- 3,000 a year, one for each ball valve. It is the outer seal round the valve's stem, behind an O-ring, and also steadies the stem.
- The stem's shank is 18.8 mm across and makes quarter turns.
- It sits in a 24 mm bore in the valve's neck. Heights run from that bore's floor; its mouth is at 10.5 mm. Through the floor the shank has 0.1 mm of room all round.
- A gland ring, 4 mm high, presses on it from above and must be guided by the bore. Two disc springs under the stem's nut push the ring with 2 kN. They are pressed by 0.7 mm in all, so the nut has to be tightened again as the ring sinks.
- The gland ring must be able to sink by 1.5 mm in service before its top is level with the mouth.
- Pressure: 63 bar, tested at 94.5 bar. Water, air, light oil, and steam up to 180 °C.
- The shank must not touch steel.

The springs keep pushing, so the seal can be a soft solid ring that is squeezed sideways against shank and bore. PTFE suits this: it slides dry and stands 180 °C. A plain ring turned from tube needs no lips or separate layers.

It fits the shank at 18.8 mm and the bore at 24 mm without play, so it also keeps the shank off the steel, which is only 0.1 mm away.

The springs' 2 kN on its end face of 175 mm² gives 11.4 MPa. That is above the 9.45 MPa of the shell test, so the pressure can't lift the ring off its floor as fitted. The push fades as the PTFE creeps: 63 bar puts 1.1 kN on the ring, and the springs are down to that once it has sunk by about 0.3 mm of their 0.7 mm. The nut must be tightened again before then.

The height is 8 mm. The 4 mm gland ring then starts 2.5 mm deep in the bore, which guides it, and stands 1.5 mm proud. That is the travel asked for as the PTFE creeps.

The part in FreeCAD (millimetres):

```python
"""Packing."""

import FreeCAD as App
import Part
from FreeCAD import Vector

SHANK_D = 18.8
PACKING_D = 24
PACKING_H = 8  # the nut and disc springs press it with 11 MPa, and can take up 1.5

packing = Part.makeCylinder(PACKING_D / 2, PACKING_H)
bore = Part.makeCylinder(SHANK_D / 2, PACKING_H)

result = packing.cut(bore)
Part.show(result)
```
